- Base of an air-driven indexing table, bolted to T-slots 131 mm apart, M8–M10.
- Datum: spindle axis at bench level; x right, y rear, z up.
- Spindle: needle bearing 26×12, z 2–14; thrust bearing 52/70, seat z 9, 2.8 kN.
- Brake arm, bore 80, turns about the axis at z 13–22.5; its 6 mm stop pin: (48.2,−43.3).
- Shock absorber M14×1 along y: x 62, z 30, set from behind, 2.3 kN.
- Pawl block, z 13: M6 (−63.7,−48.4), (−49.7,−61.5); 6 mm dowel (−64.6,−24.4).
- Cylinder plate, x −88, 880 N: M6 at y −81/−15, z 33/64; 5 mm dowels at z 50. A 20×18 rack enters at y −48, z 50.
- Rack rollers, M8 studs, z 44: (−23,−67.5), (3,−67.5).
- Cover, z 72: M4 (±82,−62), (±60,−84), and at radius 83.5, 10°/65°/115°/170°; 5 mm dowels 30°/150°.
- Nameplate pins, 3 mm, front: x ±51, z 24/67.
- Arms sweep radius 76 at −55°–12° and 58°–174°. Chips, oil mist. 300 yearly.

Bearing seats, an arm's journal, a rib and a pedestal all have to stand inside one closed box. Cast iron from a sand mould gives these shapes in one piece, and milling is left for the faces that locate something.

- The walls are 10 mm at the top, 9 mm on the left after milling, and 9.5 mm in front of the rollers, where their pocket is milled. The inside is 79 mm from the axis at the top, and clears the 76 mm sweep with 1.5° of draft. The outside has 1°.
- The floor is 11 mm thick, and 9 mm under the thrust bearing, which passes the press load straight to the bench.
- A ridge machined to 79.88 mm carries the brake arm with 0.12 mm of play.
- A rib through the rear wall gives the absorber about 24 mm of thread, and a milled flat outside gives a spanner room.
- The pedestal holds both roller studs in plain seats above their threads, because the rollers set the rack's mesh.
- The foot is 15 mm thick, with four open slots 11 mm wide.

CAD program (CadQuery, mm):

```python
"""Housing."""

import math
import cadquery as cq

CAP = {4: (7, 4, 3, 0.7, 4.5, 8), 6: (10, 6, 5, 1, 6.6, 11), 10: (16, 10, 8, 1.5, 11, 16.5)}
LEAD = 0.5  # lead-in chamfer
DRILL_POINT = 140
PRESS = 0.02  # the needle bearing's seat is undersize by 1.5 times this, 0.03
DOWEL_OVER, DOWEL_TIGHT = 0.01, -0.01  # m6 pins; their seats are H7 in the housing's walls, and undersize in its floor and in steel
HALF = 89  # half the width, axis to front face, and radius of the round rear
CORNER_R = 3
WALL_TOP = 72
WALL = 10
FLOOR = 11
ROOM_CORNER_R = 25
DRAFT, ROOM_DRAFT, CAST_R = 1, 1.5, 3
LEFT_FACE, LEFT_LEDGE = -88, 20
FOOT_H, FOOT_HALF, FOOT_FRONT, FOOT_CORNER_R = 15, 90.5, 109, 7
FOOT_REAR = 97  # the rear bench bolts clear the shock absorber
SLOT_X, SLOT_W, SLOT_DEEP = 65.5, 11, 17  # for M8 or M10 bench bolts
RIB_X, RIB_START, RIB_FACE, RIB_TOP, SPANNER_ROOM = (42, 76), 38, 62, 50, 14  # through the rear wall, for the shock absorber
HUB_D, HUB_TOP, KNOCK_OUT_D, SEAT_D, SEAT_Z = 51, 14, 21, 72, 9  # round the lower bearing, and the trough of the thrust bearing
ARM_BORE, ARM_PLAY, RIDGE_TOP, LAND_D = 80, 0.12, 21, 100  # the stop arm swings on a ridge and its land
RIDGE_D = ARM_BORE - ARM_PLAY
PAD_TOP, PAD_AT, PAD_SIZE = 13, (55, -42), (32, 54)  # under the stop arm on the right, and under the pawl block on the left
PEDESTAL_X, PEDESTAL_HALF, PEDESTAL_Y, PEDESTAL_TOP = -10, 23, -53, 44  # under the rack and its rollers, which straddle the tooth force's line
RACK_WAY_D = 32
COVER_T = 5
CORNER_SCREWS = [(-82, -62), (-60, -84), (60, -84), (82, -62)]
RIM_R, RIM_SCREW_ANGLES, RIM_DOWEL_ANGLES = 83.5, (10, 65, 115, 170), (30, 150)
DOWEL_D = 5
DOWEL_L = 16
LABEL_W = 110
LABEL_H = 51
LABEL_Z = 45.5
LABEL_EDGE = 4
LABEL_PIN_D = 3
LABEL_DRILLED = 7
STATIONS = 6
LOWER = (20, 26, 12)
LOWER_SEAT = LOWER[1] - 1.5 * PRESS
STEP = 360 / STATIONS
RACK_DEPTH = 20
RACK_H = 18
RACK_LEDGE_GAP = 0.2
ROLLER_D = 19
ROLLER_X = 13
STUD_D = 8
STUD_L = 20
FEED_TURN, ARM_TURN, CUSHION = 49, -100, 10
BLOCK_TURN = FEED_TURN + STEP
ARM_R = 48
ARM_EDGE = 150
BLOCK_SCREWS = [(-25, 76), (-42, 67)]
BLOCK_DOWEL = (-2, 69)  # in the line of the pawl's thrust
STOP_D = 6
STOP_IN = 11.5
STOP_OUT = 40
DAMPER_D = 14
DAMPER_X = 62
DAMPER_Z = 30
DAMPER_TAPPED = RIB_FACE - RIB_START + 8
AXIS_Y, AXIS_Z = -48, 50
ADAPTER_SCREW_Y = 33
ADAPTER_SCREW_Z = (-17, 14)
RACK_BACK = AXIS_Y - RACK_DEPTH / 2
ROLLER_Y = RACK_BACK - ROLLER_D / 2
LEDGE_TOP = AXIS_Z - RACK_H / 2 - RACK_LEDGE_GAP


def polar(radius, angle):
    return radius * math.cos(math.radians(angle)), radius * math.sin(math.radians(angle))


def turned(point, angle, about=(0, 0)):
    c, s = polar(1, angle)
    return about[0] + point[0] * c - point[1] * s, about[1] + point[0] * s + point[1] * c


def mirrored(point):
    return -point[0], point[1]


STOP_AT = turned(mirrored(turned((ARM_R + (STOP_D + DOWEL_OVER) / 2, -STOP_OUT), ARM_EDGE)), ARM_TURN - CUSHION)
BLOCK_HOLES = [turned(p, BLOCK_TURN) for p in BLOCK_SCREWS]
BLOCK_DOWEL_AT = turned(BLOCK_DOWEL, BLOCK_TURN)
PADS = [PAD_AT, mirrored(PAD_AT)]
RIM_SCREWS = [polar(RIM_R, a) for a in RIM_SCREW_ANGLES]
RIM_DOWELS = [polar(RIM_R, a) for a in RIM_DOWEL_ANGLES]
ROLLERS = [(PEDESTAL_X + side * ROLLER_X, ROLLER_Y) for side in (-1, 1)]
ADAPTER_SCREWS = [(side * ADAPTER_SCREW_Y, z) for side in (-1, 1) for z in ADAPTER_SCREW_Z]
ADAPTER_DOWELS = [(side * ADAPTER_SCREW_Y, 0) for side in (-1, 1)]
LABEL_PINS = [(a * (LABEL_W / 2 - LABEL_EDGE), b * (LABEL_H / 2 - LABEL_EDGE)) for a in (-1, 1) for b in (-1, 1)]
LEFT = cq.Plane(origin=(LEFT_FACE, AXIS_Y, AXIS_Z), xDir=(0, -1, 0), normal=(-1, 0, 0))
RIB = cq.Plane(origin=(DAMPER_X, RIB_FACE, DAMPER_Z), xDir=(-1, 0, 0), normal=(0, 1, 0))
FRONT = cq.Plane(origin=(0, -HALF - (WALL_TOP - LABEL_Z) * math.tan(math.radians(DRAFT)), LABEL_Z), xDir=(1, 0, 0), normal=(0, *polar(1, 180 - DRAFT)))


def at(points, z):
    return [(x, y, z) for x, y in points]


def placed(tool, points, plane=cq.Plane.XY()):
    """Copies of a tool at points on a plane."""
    return cq.Workplane(plane).pushPoints(points).eachpoint(lambda loc: tool.val().moved(loc), True)


def spun(*profile):
    """A solid of revolution about z from (radius, z) corners."""
    return cq.Workplane("XZ").polyline(profile).close().revolve(360, (0, 0, 0), (0, 1, 0))


def hole(d, deep, drill=None, drilled=None, mouth=None):
    """A hole down from z = 0 with a chamfered mouth; a blind one goes on at the drill's size to its point."""
    edge = LEAD if mouth is None else (mouth - d) / 2
    profile = [(0, 0), (d / 2 + edge, 0), *([(d / 2, -edge)] if edge else []), (d / 2, -deep)]
    if drill is None:
        return spun(*profile, (0, -deep))
    point = drill / 2 / math.tan(math.radians(DRILL_POINT / 2))
    return spun(*profile, *([(drill / 2, -deep), (drill / 2, -drilled)] if drill < d else []), (0, -drilled - point))


def tapped(d, deep):
    pitch = CAP[d][3]
    return hole(d, deep, d - pitch, deep + 3 * pitch, d + 0.4)


def reamed(d, deep, fit=0, drilled=None):
    """The step at the reamer's end stops the pin."""
    return hole(d + fit, deep, d - 0.2, drilled or deep + 1)


def prism(outline, high, plane, taper=0):
    """An outline drawn about the origin, extruded from a plane."""
    return cq.Workplane(plane).add(outline.moved(plane.location)).toPending().extrude(high, taper=taper)


def drafted(outline, z0, z1, neutral, angle):
    """A prism that has the outline's size at the neutral height, and narrows upward by the angle."""
    grown = (neutral - z0) * math.tan(math.radians(angle))
    if abs(grown) > 1e-6:
        outline = outline.offset2D(grown, "arc")[0]
    return prism(outline, z1 - z0, cq.Plane.XY(origin=(0, 0, z0)), angle)


def rounded_box(x0, x1, y0, y1, radius):
    box = cq.Wire.makePolygon([(x0, y0, 0), (x1, y0, 0), (x1, y1, 0), (x0, y1, 0)], close=True)
    return box.fillet2D(radius, box.Vertices())


def is_level(edge, z):
    box = edge.BoundingBox()
    return abs(box.zmin - z) < 0.01 and abs(box.zmax - z) < 0.01


def plan(half, corner):
    """Square in front, round behind."""
    outline = (
        cq.Workplane()
        .moveTo(-half, 0)
        .lineTo(-half, -half)
        .lineTo(half, -half)
        .lineTo(half, 0)
        .threePointArc((0, half), (-half, 0))
        .wire()
        .val()
    )
    return outline.fillet2D(corner, [v for v in outline.Vertices() if v.Y < 1 - half])


def foot_plan():
    return (
        cq.Sketch()
        .face(rounded_box(-FOOT_HALF, FOOT_HALF, -FOOT_FRONT, FOOT_REAR, FOOT_CORNER_R))
        .push([(x, y) for x in (-SLOT_X, SLOT_X) for y in (-FOOT_FRONT, FOOT_REAR)])
        .slot(2 * SLOT_DEEP - SLOT_W, SLOT_W, 90, mode="s")
        .reset()
        .vertices()
        .filter(lambda v: abs(abs(v.X) - SLOT_X) < SLOT_W and (v.Y < 1 - FOOT_FRONT or v.Y > FOOT_REAR - 1))
        .fillet(CAST_R)
        .reset()
        .wires()
        .val()
    )


def hub_profile(stock):
    """The hub, ridge and land as they are cast."""
    land, hub, high, inside, outside = PAD_TOP + stock, HUB_TOP + stock, RIDGE_TOP + stock, SEAT_D / 2 - stock, ARM_BORE / 2 + stock
    return [(0, FLOOR - 1), (LAND_D / 2 + 3, FLOOR - 1), (LAND_D / 2 + 3 - 1.4 * (land - FLOOR + 1), land), (outside + 2, land), (outside + 0.5, land + 1.5), (outside, high),
            (inside, high), (inside - 0.5, hub + 1.5), (inside - 2, hub), (0, hub)]


def housing_room(stock):
    """The sand inside the housing. Stock is left on the faces that are machined."""
    pad_x, pad_y = PAD_SIZE[0] / 2, PAD_SIZE[1] / 2
    room = drafted(plan(HALF - WALL, ROOM_CORNER_R), FLOOR, WALL_TOP + WALL, WALL_TOP, -ROOM_DRAFT)
    pedestal = rounded_box(PEDESTAL_X - PEDESTAL_HALF, PEDESTAL_X + PEDESTAL_HALF, -HALF - WALL, PEDESTAL_Y, 2 * CAST_R)
    room = room.cut(drafted(pedestal, 0, PEDESTAL_TOP + 2, PEDESTAL_TOP, ROOM_DRAFT))

    def wall_side(e):
        c = e.Center()
        return abs(abs(c.x - PEDESTAL_X) - PEDESTAL_HALF) < 1 and c.y < WALL - HALF + 2 and e.BoundingBox().zlen > WALL

    room = room.edges().filter(wall_side).fillet(CAST_R + 1)
    room = room.cut(drafted(rounded_box(RIB_X[0], 2 * HALF, RIB_START, 2 * HALF, 8), 0, RIB_TOP, RIB_TOP, ROOM_DRAFT))

    def upright(e):
        c = e.Center()
        return abs(e.BoundingBox().zlen - RIB_TOP + FLOOR) < 0.1 and c.y > 0 and math.hypot(c.x, c.y) > HALF - WALL - 3

    room = room.edges().filter(upright).fillet(CAST_R + 1)
    room = room.edges().filter(lambda e: is_level(e, FLOOR)).fillet(CAST_R)
    for x, y in PADS:
        room = room.cut(drafted(rounded_box(x - pad_x, x + pad_x, y - pad_y, y + pad_y, 3 * CAST_R), FLOOR - 1, PAD_TOP + stock, PAD_TOP, 30))
    return room.cut(spun(*hub_profile(stock)))


def housing_casting(stock=0):
    top = WALL_TOP + stock
    casting = drafted(plan(HALF, CORNER_R + 1), -stock, top, WALL_TOP, DRAFT)
    casting = casting.union(drafted(rounded_box(*RIB_X, RIB_START, RIB_FACE + 2, CAST_R + 1), 0, RIB_TOP, RIB_TOP, DRAFT))

    def rib_side(e):
        c = e.Center()
        return c.y > RIB_START and abs(math.hypot(c.x, c.y) - HALF) < 1.5 and e.BoundingBox().zlen > FOOT_H

    casting = casting.edges().filter(rib_side).fillet(CAST_R + 1)
    casting = casting.union(
        cq.Workplane(origin=(0, 0, -stock)).box(3 * FOOT_HALF, 3 * FOOT_HALF, FOOT_H + stock, centered=(True, True, False))
    )
    casting = casting.edges().filter(lambda e: is_level(e, FOOT_H) and e.Center().Length < 1.45 * FOOT_HALF).fillet(CAST_R)
    return casting.intersect(drafted(foot_plan(), -stock, top, 0, DRAFT)).cut(housing_room(stock))


def roller_pocket():
    return rounded_box(PEDESTAL_X - PEDESTAL_HALF - 14, PEDESTAL_X + PEDESTAL_HALF + 14, WALL - HALF - 0.5, PEDESTAL_Y + 9, 8.5)


def rib_flat():
    """On the rib's face, with room for a spanner."""
    return rounded_box(-2 * SPANNER_ROOM, SPANNER_ROOM, -SPANNER_ROOM, SPANNER_ROOM, 8)


def ring(bore, outside, high, z=0):
    return cq.Workplane(origin=(0, 0, z)).circle(outside / 2).circle(bore / 2).extrude(high)


housing = housing_casting().cut(
    cq.Workplane(origin=(LEFT_FACE - WALL, 0, LEFT_LEDGE)).box(WALL, 3 * HALF, WALL_TOP, centered=(False, True, False))
)
# the stop arm's journal, the thrust bearing's trough and the lower bearing's seat
housing = (
    housing.cut(ring(RIDGE_D, LAND_D, RIDGE_TOP - PAD_TOP, PAD_TOP))
    .cut(spun((RIDGE_D / 2 - LEAD, RIDGE_TOP), (RIDGE_D / 2, RIDGE_TOP - LEAD), (RIDGE_D / 2, RIDGE_TOP)))
    .cut(ring(HUB_D, SEAT_D, RIDGE_TOP - SEAT_Z, SEAT_Z))
    .cut(hole(LOWER_SEAT, LOWER[2]).translate((0, 0, HUB_TOP)))
    .cut(cq.Workplane().circle(KNOCK_OUT_D / 2).extrude(HUB_TOP))
)
# roller seats, and the ledge under the rack
housing = (
    housing.cut(prism(roller_pocket(), WALL_TOP, cq.Plane.XY(origin=(0, 0, PEDESTAL_TOP))))
    .cut(
        cq.Workplane(origin=(PEDESTAL_X, RACK_BACK - 1, LEDGE_TOP))
        .box(3 * PEDESTAL_HALF, RACK_DEPTH, WALL, centered=(True, False, False))
    )
    .cut(placed(hole(STUD_D, STUD_L + 2, STUD_D - 1.2, STUD_L + 6), at(ROLLERS, PEDESTAL_TOP)))
    .cut(placed(reamed(STOP_D, STOP_IN, DOWEL_TIGHT, PAD_TOP), at([STOP_AT, BLOCK_DOWEL_AT], PAD_TOP)))
    .cut(placed(hole(6, PAD_TOP, mouth=6), at(BLOCK_HOLES, PAD_TOP)))
)
# for the cover
housing = (
    housing.cut(placed(tapped(4, 9), at(CORNER_SCREWS + RIM_SCREWS, WALL_TOP)))
    .cut(placed(reamed(DOWEL_D, DOWEL_L - COVER_T + 1), at(RIM_DOWELS, WALL_TOP)))
)
# for the adapter plate
housing = (
    housing.cut(placed(hole(RACK_WAY_D, 2.5 * WALL), [(0, 0)], LEFT))
    .cut(placed(tapped(6, 13), ADAPTER_SCREWS, LEFT))
    .cut(placed(reamed(DOWEL_D, DOWEL_L / 2 + 0.5, drilled=1.5 * WALL), ADAPTER_DOWELS, LEFT))
)
# for the shock absorber and the nameplate
housing = (
    housing.cut(prism(rib_flat(), 2 * WALL, RIB))
    .cut(placed(hole(DAMPER_D, DAMPER_TAPPED), [(0, 0)], RIB))
    .cut(placed(hole(LABEL_PIN_D, LABEL_DRILLED, LABEL_PIN_D, LABEL_DRILLED, LABEL_PIN_D), LABEL_PINS, FRONT))
)

result = housing
```
